Seven thin waste lines leave a synthesizer and must join into one hose behind it.

- Lines: 1/16 inch tube with 1/4-28 flat-bottomed fittings, pointing away from the rear panel. Their square heads measure 10.5 mm over the corners.
- Hose: on an elbow barb with an R1/8 taper thread. The barb's axis lies 9.5 mm beyond the face it is screwed into, and must stay 35 mm or more above the bench so that the hose doesn't kink.
- Panel: 1.5 mm sheet. M4 x 10 screws come through it 44 mm above and 44 mm below a point 98 mm over the bench, 6.5 mm off the vertical centre line to opposite sides.
- Seen from behind, a cover's lip begins 15 mm to the left of that centre line, the side on which the lower screw lies.
- The mixed waste holds acetonitrile, dichloromethane, acid and iodine, at up to 0.09 MPa. It must drain by itself.
- Forty are needed a year.

Self-draining decides the layout. The bar stands upright, with one 8.8 mm gallery open at its foot, and all seven lines enter from the side.

Ports 11.6 mm apart clear the fitting heads and span 70 mm. With the screws at ±44 mm, the bar comes to 100 mm long. Its foot is then 48 mm above the bench and the barb's axis 38.5 mm. The gallery is drilled 90 mm deep, past the top port, so every line opens into it.

The bar is 22 mm wide, 4 mm clear of the cover's lip, and 33 mm thick. The gallery lies in the middle of that thickness, and the offset screw holes stay clear of it.

Mixed waste is the harshest liquid in the instrument, so I choose PTFE. It creeps under the fittings, which may need retightening. The M4 screws engage over 8.5 mm to make up for its softness.

The part in CadQuery (millimetres):

```python
"""Waste manifold. Joins the seven waste lines outside the cabinet. Its gallery stands upright and drains at the foot.

Drawn lying on the face that meets the panel: x points up in use, z away from the panel, and the origin is the point 98 mm over the bench."""

import math
import cadquery as cq

# Threads: diameter, pitch, core
M4 = (4, 0.7, 3.3)
UNF = (6.35, 0.907, 5.5)  # 1/4-28 UNF
G18 = (9.73, 0.907, 8.8)  # G1/8, ISO 228
DRILL_POINT = 140
LEAD_IN = 0.3
# Tapped holes: thread, tap depth, drill depth
PORT = (UNF, 5, 6.5)  # standard flat-bottomed 1/4-28 port
PORT_PITCH = 11.6
WIDE_BORE = 1.5
PLASTIC_M4 = (M4, 10.2, 11.5)
GALLERY_TAP = 8
MANIFOLD_W, MANIFOLD_T, MANIFOLD_GALLERY_Z, MANIFOLD_FIXING_Y = 22, 33, 16.5, 6.5
WASTE_L = 100
WASTE_GALLERY = (G18, GALLERY_TAP, 90)
WASTE_PORTS = [((k - 3) * PORT_PITCH, 0) for k in range(7)]
WASTE_FIXINGS = [(side * 44, -side * MANIFOLD_FIXING_Y) for side in (-1, 1)]


def tapped_hole(hole, flat=False, angle=DRILL_POINT):
    """A blind tapped hole below z = 0, with a lead-in, and the drill's point or a flat floor."""
    (d, _, core_d), tap, drill = hole
    major, core = d / 2, core_d / 2
    point = 0 if flat else core / math.tan(math.radians(angle / 2))
    return (
        cq.Workplane("XZ")
        .polyline([(0, 0), (major + LEAD_IN, 0), (major, -LEAD_IN), (major, -tap), (core, -tap), (core, -drill), (0, -drill - point)])
        .close()
        .revolve(360, (0, 0), (0, 1))
    )


def liquid_ports(body, points):
    """Flat-bottomed 1/4-28 ports in a manifold's top, each drilled on to the gallery's level."""
    top = cq.Workplane("XY", origin=(0, 0, MANIFOLD_T))
    port = tapped_hole(PORT, flat=True).val()
    return (
        body.cut(top.pushPoints(points).eachpoint(lambda loc: port.moved(loc)))
        .copyWorkplane(top)
        .pushPoints(points)
        .hole(WIDE_BORE, MANIFOLD_T - MANIFOLD_GALLERY_Z)
    )


bar = cq.Workplane("XY").box(WASTE_L, MANIFOLD_W, MANIFOLD_T, centered=(True, True, False))

gallery = tapped_hole(WASTE_GALLERY).rotate((0, 0, 0), (0, 1, 0), -90)
bar = bar.cut(gallery.translate((-WASTE_L / 2, 0, MANIFOLD_GALLERY_Z)))

bar = liquid_ports(bar, WASTE_PORTS)

fixing = tapped_hole(PLASTIC_M4).rotate((0, 0, 0), (1, 0, 0), 180).val()
bar = bar.cut(cq.Workplane("XY").pushPoints(WASTE_FIXINGS).eachpoint(lambda loc: fixing.moved(loc)))

result = bar
```
